- Joins a gas strut to the back of a hinged acrylic window on a machine's cabinet.
- Strut: 200 N. Its eye turns on a shoulder screw whose M6 thread, 9.5 mm long, goes into this part.
- Datum: the pivot's axis, which lies 32 mm behind the pane's inner face.
- The pane has two holes with sleeves for M5 screws, 8 mm above and 20 mm below the pivot.
- Sideways, a fixed liner stands 12.5 mm from the eye's face. A ceiling is 20.5 mm above the pivot.
- Powder and wet cleaning.
- 320 a year.

Between the strut's eye and the liner there are 12.5 mm, so the bracket is a flat plate on edge, 10 mm thick, with 2.5 mm to spare. That thickness also takes the whole 9.5 mm thread of the shoulder screw.

The outline, 42 x 42 mm, is laser-cut from 304 plate. No bend or weld is needed; only the threads are added afterwards. Its top is 15 mm above the pivot, 5.5 mm under the ceiling. The lower corner away from the pane is cut away at a slant.

Two M5 threads, 11 mm deep, enter the edge that lies on the pane. With the strut's 200 N along the pane, 32 mm away from it, the screws 28 mm apart feel about 200 × 32/28 = 230 N. That is little for an M5, and the sleeves keep the screws' clamping force off the acrylic.

The model, in FreeCAD:

```python
"""Strut bracket."""

import FreeCAD as App
import Part
from FreeCAD import Vector

PANE = 10
STRUT_TOP = (42, 1600)
BRACKET_WIDTH, BRACKET_SCREWS = 10, (-20, 8)
PITCH = {3: 0.5, 4: 0.7, 5: 0.8, 6: 1, 8: 1.25, 10: 1.5, 12: 1.75, 16: 2, 20: 2.5, 30: 3.5}
CORE = {3: 2.5, 4: 3.3, 5: 4.2, 6: 5, 8: 6.8, 10: 8.5, 12: 10.2, 16: 14, 20: 17.5, 30: 26.5}


def tapped(body, d, face, depth, at):
    """Blind threads from a face, with the core hole two pitches deeper; depth has the sign of its direction."""
    direction = Vector(0, depth, 0)
    for x, z in at:
        start = Vector(x, face, z)
        body = body.cut(Part.makeCylinder(d / 2, abs(depth), start, direction))
        body = body.cut(Part.makeCylinder(CORE[d] / 2, abs(depth) + 2 * PITCH[d], start, direction))
    return body


def make_strut_bracket():
    """The strut's pivot is the x axis."""
    back = PANE - STRUT_TOP[0]
    points = [(back, -27), (back + 14, -27), (10, -8), (10, 15), (back, 15)]
    outline = Part.makePolygon([Vector(-BRACKET_WIDTH / 2, y, z) for y, z in points + points[:1]])
    bracket = Part.Face(outline).extrude(Vector(BRACKET_WIDTH, 0, 0))

    # the two edges across the front face
    front = [e for e in bracket.Edges
             if abs(e.CenterOfMass.y - 10) < 1e-4 and abs(e.CenterOfMass.x) < 1e-4]
    bracket = bracket.makeFillet(6, front)

    bracket = bracket.cut(Part.makeCylinder(3, 2 * BRACKET_WIDTH, Vector(-BRACKET_WIDTH, 0, 0), Vector(1, 0, 0)))
    return tapped(bracket, 5, back, 11, [(0, z) for z in BRACKET_SCREWS])


result = make_strut_bracket()
Part.show(result)
```
